We want a camera beside each of the robot's hands, looking along the fingers and turning with the hand. Design what holds it and hides the gap at the wrist.

Datum: hand's turning axis z, output face at 0, hand at +z, mm. The tool flange turns with you: 56 diameter, from z -1.5 to 9, with M3 threads in its rim at 0 and 180 degrees and a cable hole at 270, all at z 4.5. Behind it stands a fixed joint of 63 diameter; a fixed cover, 71 across, ends at z -19. The hand starts at z 9.

The camera weighs 90 g and is 36 x 32 x 54, with 14 mm corners. The middle of its rear face belongs 86 from the axis, on the 270 degree side, at z -7, leaning 8 degrees outward. It has two M3 threads there, 16 apart. Its 3 mm plug, on a 2 mm lead, goes into the side that faces the axis, at z 4.5. 100 a year.

A ring, an arm and a tilted cap in one piece is awkward to machine and needs slides in a mould. Printed in PA12 it is a single part, and 90 g on the end asks little of it.

The ring is 80 mm outside and fits the flange with a 56.2 mm bore. Behind the flange it opens to 70 mm and runs back to z -18 as a skirt. That hides the gap, clears the fixed joint by 3.5 mm and stops 1 mm before the fixed cover. Two M3 screws in recessed wells hold it to the flange's rim.

A stalk of 20 x 25 mm reaches out to a cap behind the camera. The cap has the camera's outline, is 26 mm deep and ends in a 12 mm radius, so it does not catch. Its front face leans the 8 degrees, and two M3 screws pass through it from behind. A 4 mm hole along the stalk leads the cable into the flange, so none of it shows.

CAD program (OpenSCAD, mm):

```openscad
// Wrist collar. The ring round the tool flange, with the stalk and the cap that carry the camera.

$fn = 96;
eps = 0.01;

CLEAR_M3 = 3.4;  // clearance hole

SPIGOT = 1.5;  // the flange, and the ring's bore round it, reach this far behind the output face
COVER_HOLES = [0, 180];  // angles of the M3 threads in the flange's rim

FLANGE_T = 9;
FLANGE_D = 56;
WELL_D = 6.5;
BOSS_FLOOR = 2;

COLLAR_D = 80;
COLLAR_LOW = -18;

// the wrist camera: its size, its place, its lean from the hand, its two threads
POD = [36, 32];
POD_R = 86;
POD_Z = -7;
POD_TILT = 8;
POD_SCREWS = [-8, 8];
POD_CAP = 26;
POD_CORNER = 14;
POD_FILLET = 12;
STALK = [20, 25];
STALK_CORNER = 6;

bore = FLANGE_D / 2 + 0.1;
r = COLLAR_D / 2;

module at_pod() {
    translate([0, -POD_R, POD_Z]) rotate([POD_TILT, 0, 0]) children();
}

// A screw's clearance hole, with the wide well for its head beyond the floor
module well(reach = 60) {
    translate([0, 0, -1]) cylinder(d = CLEAR_M3, h = BOSS_FLOOR + 1 + eps);
    translate([0, 0, BOSS_FLOOR]) cylinder(d = WELL_D, h = reach - BOSS_FLOOR);
}

// One upright corner of the cap, rounded at the bottom
module cap_corner() {
    rotate_extrude()
        polygon(concat(
            [[0, eps], [0, -POD_CAP]],
            [for (a = [-90 : 3.75 : 0])
                [POD_CORNER - POD_FILLET + POD_FILLET * cos(a),
                 -POD_CAP + POD_FILLET + POD_FILLET * sin(a)]],
            [[POD_CORNER, eps]]
        ));
}

module cap() {
    hull()
        for (x = [-1, 1], y = [-1, 1])
            translate([x * (POD[0] / 2 - POD_CORNER), y * (POD[1] / 2 - POD_CORNER), 0])
                cap_corner();
}

module stalk() {
    translate([0, -(r - 4), (COLLAR_LOW + FLANGE_T) / 2])
        rotate([90, 0, 0])
            linear_extrude(POD_R - POD[1] / 4 - r)
                offset(r = STALK_CORNER)
                    square([STALK[0] - 2 * STALK_CORNER, STALK[1] - 2 * STALK_CORNER], center = true);
}

module ring() {
    rotate_extrude($fn = 192)
        polygon([
            [bore, -SPIGOT],
            [r - 5, -SPIGOT],
            [r - 5, COLLAR_LOW],
            [r - 2, COLLAR_LOW],
            [r, COLLAR_LOW + 2],
            [r, FLANGE_T - 3],
            [r - 3, FLANGE_T],
            [bore, FLANGE_T]
        ]);
}

difference() {
    union() {
        difference() {
            union() {
                at_pod() cap();
                stalk();
            }
            // the camera's seat
            at_pod() translate([-30, -30, 0]) cube([60, 30 + POD[1] / 2 + 0.2, 30]);
        }
        ring();
    }

    // collar screws
    for (a = COVER_HOLES)
        rotate([0, 0, a]) translate([bore, 0, FLANGE_T / 2]) rotate([0, 90, 0]) well();

    // camera screws
    for (x = POD_SCREWS)
        at_pod() translate([x, 0, 0]) rotate([180, 0, 0]) well();

    // bore along the stalk
    translate([0, -20, FLANGE_T / 2]) rotate([90, 0, 0]) cylinder(d = 4, h = POD_R - 20);
}
```
